A child pulls this battery pack out of a toy drone to charge it; the piece is its upper half. Datum: rotors' centre on the floor, y rearward, mm.
- Lower half, in ABS: rim at z 18.3, x ±9.65, y −19.4 to 47, wall 1.2. Holes of 1.3, 2.15 deep, at (±7.6, −15.5). A cross wall at y 29.3 to 30.4 ends at z 17. The joint must be permanent, with no loose parts.
- The lower half's latch tongue hinges at y 30.4 with its top at 15.8. It may swing 5.2° upward and no further.
- Tunnel roof at z 23.4 as far as the craft's tail at y 43; behind that a forefinger needs a hold.
- Cell, 8 g, 16 x 38 x 6, taped under the roof, centred at y 10.
- Connector centred at x 0.6, z 18.3: neck 5 x 2.2 through the front wall, body 7 x 3.6, 4.2 long, with two 1 mm solder tails behind it.

A permanent joint without loose parts points to ultrasonic welding, and that wants the same plastic on both sides, so the lid is moulded in ABS too. A ridge 0.3 mm high runs round its rim; it melts first and closes the seam.

Two 1.1 mm pins locate the front. At the rear, a cross wall dips 1 mm into the lower half with 0.1 mm of play a side, and ends 0.3 mm above the wall there. But for that slit, it completes the partition between cell and latch.

A rib 6.6 mm wide hangs from the roof over the latch and ends at z 16.9, where the tongue meets it at 5.2°. A hard thumb then presses on the lid and not on the tongue's root.

The top is at z 23.2, 0.2 mm under the tunnel's roof. Behind the tail stands a lip 16 mm wide and 1.2 high for the forefinger. The roof is flat and 1 mm thick, which gives the tape its full area.

The model, in build123d:

```python
"""Battery lid."""

import math
from build123d import *

Z_FLOOR = 23.4  # the tunnel's roof
PP_WALL = 0.8
ABS_WALL = 1
DRAFT, RIB_DRAFT = 1, 0.6
PLAY = 0.1
LEAD_IN = 0.3
Z_BELLY = 13.5
Z_BELLY_SEAM = 18.3
Y_STOP = -19.4
PACK_PLAY = 0.2
PACK_HALF = 9.65
PACK_WALL = 1.2
PACK_CORNER = 0.6
Y_PACK_END = 47
Z_PACK, Z_PACK_TOP = Z_BELLY + PP_WALL + PACK_PLAY, Z_FLOOR - PACK_PLAY
PACK_PINS = [(7.6, -15.5), (-7.6, -15.5)]
PACK_PIN_D = 1.1
PACK_PIN_L = 1.6
LID_POST_D = 2.1
LID_BEVEL = 0.3
DIRECTOR_W, DIRECTOR_H = 0.7, 0.3  # the ridge that the ultrasonic weld melts, drawn into the case's rim
PULL_LIP = (16, 1.1, 1.2)  # stands behind the tail, for the forefinger
Y_FENCE = 29.4
Z_FENCE = 17
LATCH_T = 1.3
Y_LATCH_ROOT = Y_FENCE + ABS_WALL
Y_LATCH_CATCH = 42
LATCH_SWING = 5.2
PAD_W = 6.6
POWER_BODY, POWER_NECK = (7, 3.6), (5, 2.2)  # two-pole battery connector
X_CONNECTOR = 0.6
POWER_SOCKET_L = 4.2
POWER_TAIL_D = 1
FAR = 60  # cutters reach this far


def tan(degrees):
    return math.tan(math.radians(degrees))


def post(d, z0, z1, draft=DRAFT):
    """A drafted boss or pin from its root at z0 to its free end at z1, where it is d across."""
    root = d / 2 + abs(z1 - z0) * tan(draft)
    with BuildPart() as boss:
        with BuildSketch(Plane.XZ):
            Polygon((0, z0), (root, z0), (d / 2, z1), (0, z1), align=None)
        revolve(axis=Axis.Z)
    return boss.part


def peg(d, root, tip):
    """A pin from z = root to z = tip, with a lead-in."""
    back = math.copysign(LEAD_IN, root - tip)
    with BuildPart() as pin:
        with BuildSketch(Plane.XZ):
            Polygon((0, root), (d / 2, root), (d / 2, tip + back), (d / 2 - LEAD_IN / 2, tip), (0, tip), align=None)
        revolve(axis=Axis.Z)
    return pin.part


def block(x0, x1, y0, y1, z0, z1, draft=0):
    """A rib or pocket of that size at z0, which narrows toward z1 by its draft, or widens if that is negative."""
    wide, narrow = (z0, z1) if draft >= 0 else (z1, z0)
    spread = 2 * abs(z1 - z0) * tan(max(-draft, 0))
    with BuildPart() as rib:
        with BuildSketch():
            Rectangle(abs(x1 - x0) + spread, abs(y1 - y0) + spread)
        extrude(amount=abs(z1 - z0), taper=abs(draft))
    return rib.part.moved(Location(((x0 + x1) / 2, (y0 + y1) / 2, wide), (180 * (narrow < wide), 0, 0)))


def connector_notch(y, play):
    with BuildPart() as notch:
        with Locations((X_CONNECTOR, y, Z_BELLY_SEAM)):
            Box(POWER_NECK[0] + 2 * play, 2 * ABS_WALL, POWER_NECK[1] + 2 * play)
    return notch.part


def trough(half, y0, y1, z, bevel):
    """A drafted tub from the case's seam to the height z, with its two long edges there bevelled."""
    with BuildPart() as tub:
        add(block(-half, half, y0, y1, Z_BELLY_SEAM, z, RIB_DRAFT))
        chamfer(tub.edges().filter_by(Axis.Y).group_by(Axis.Z)[0 if z < Z_BELLY_SEAM else -1], bevel)
    return tub.part


def case_half(z, bevel, boss_d):
    """One half of the battery case, from its seam to the height z."""
    floor = z + math.copysign(ABS_WALL, Z_BELLY_SEAM - z)
    back = Y_STOP + PACK_WALL + POWER_SOCKET_L + 2 * PLAY
    corner = PACK_CORNER / math.sqrt(2)
    with BuildPart() as half:
        add(trough(PACK_HALF, Y_STOP, Y_PACK_END, z, bevel))
        with Locations(*[Location((side * PACK_HALF, y, 0), (0, 0, 45)) for side in (1, -1) for y in (Y_STOP, Y_PACK_END)]):
            add(block(-corner, corner, -corner, corner, Z_BELLY_SEAM, z, -RIB_DRAFT), mode=Mode.SUBTRACT)
        with Locations(Location((0, Y_STOP, z), (45, 0, 0))):  # leads the pack into its tunnel
            Box(FAR, 2 * LEAD_IN, 2 * LEAD_IN, mode=Mode.SUBTRACT)
        add(trough(PACK_HALF - PACK_WALL, Y_STOP + PACK_WALL, Y_PACK_END - PACK_WALL, floor, max(bevel - ABS_WALL * 0.6, 0.2)), mode=Mode.SUBTRACT)
        add(connector_notch(Y_STOP + PACK_WALL / 2, PLAY / 2), mode=Mode.SUBTRACT)
        rib_top = Z_BELLY_SEAM + math.copysign(POWER_TAIL_D / 2 + LEAD_IN, z - Z_BELLY_SEAM)  # backs the socket; its tails pass between the halves
        add(block(X_CONNECTOR - POWER_BODY[0] / 2, X_CONNECTOR + POWER_BODY[0] / 2, back, back + ABS_WALL, rib_top, floor, -RIB_DRAFT))
        with Locations(*PACK_PINS):
            add(post(boss_d, floor, Z_BELLY_SEAM))
    return half.part


def energy_director():
    """A ridge round the middle of the lid's rim."""
    with BuildPart() as ridge:
        with BuildSketch(Plane.XY.offset(Z_BELLY_SEAM)):
            with Locations((0, (Y_STOP + Y_PACK_END) / 2)):
                for side, mode in ((1, Mode.ADD), (-1, Mode.SUBTRACT)):
                    RectangleRounded(*(size - PACK_WALL + side * DIRECTOR_W for size in (2 * PACK_HALF, Y_PACK_END - Y_STOP)), PACK_CORNER * 1.5 + side * DIRECTOR_W / 2, mode=mode)
        extrude(amount=-DIRECTOR_H, taper=45)
        add(connector_notch(Y_STOP + PACK_WALL / 2, PLAY / 2), mode=Mode.SUBTRACT)
    return ridge.part


roof, inner, (lip_w, lip_t, lip_h) = Z_PACK_TOP - ABS_WALL, PACK_HALF - PACK_WALL, PULL_LIP
stop = Z_PACK + LATCH_T + (Y_LATCH_CATCH + ABS_WALL / 2 - Y_LATCH_ROOT) * tan(LATCH_SWING)
with BuildPart() as lid:
    add(case_half(Z_PACK_TOP, LID_BEVEL, LID_POST_D))
    add(energy_director())
    with Locations(*PACK_PINS):
        add(peg(PACK_PIN_D, Z_BELLY_SEAM, Z_BELLY_SEAM - PACK_PIN_L))
    add(block(-inner - LEAD_IN, inner + LEAD_IN, Y_FENCE, Y_LATCH_ROOT, Z_BELLY_SEAM, roof, -RIB_DRAFT))
    add(block(PLAY - inner, inner - PLAY, Y_FENCE, Y_LATCH_ROOT, Z_BELLY_SEAM, Z_FENCE + LEAD_IN, 3 * DRAFT))  # the cross wall dips into the case and locates the rear
    add(block(-PAD_W / 2, PAD_W / 2, Y_LATCH_CATCH - ABS_WALL / 2, Y_LATCH_CATCH + ABS_WALL / 2, stop, roof, -RIB_DRAFT))  # takes the thumb's force
    add(block(-lip_w / 2, lip_w / 2, Y_PACK_END - PLAY - lip_t, Y_PACK_END - PLAY, Z_PACK_TOP, Z_PACK_TOP + lip_h, DRAFT))

result = lid.part
```
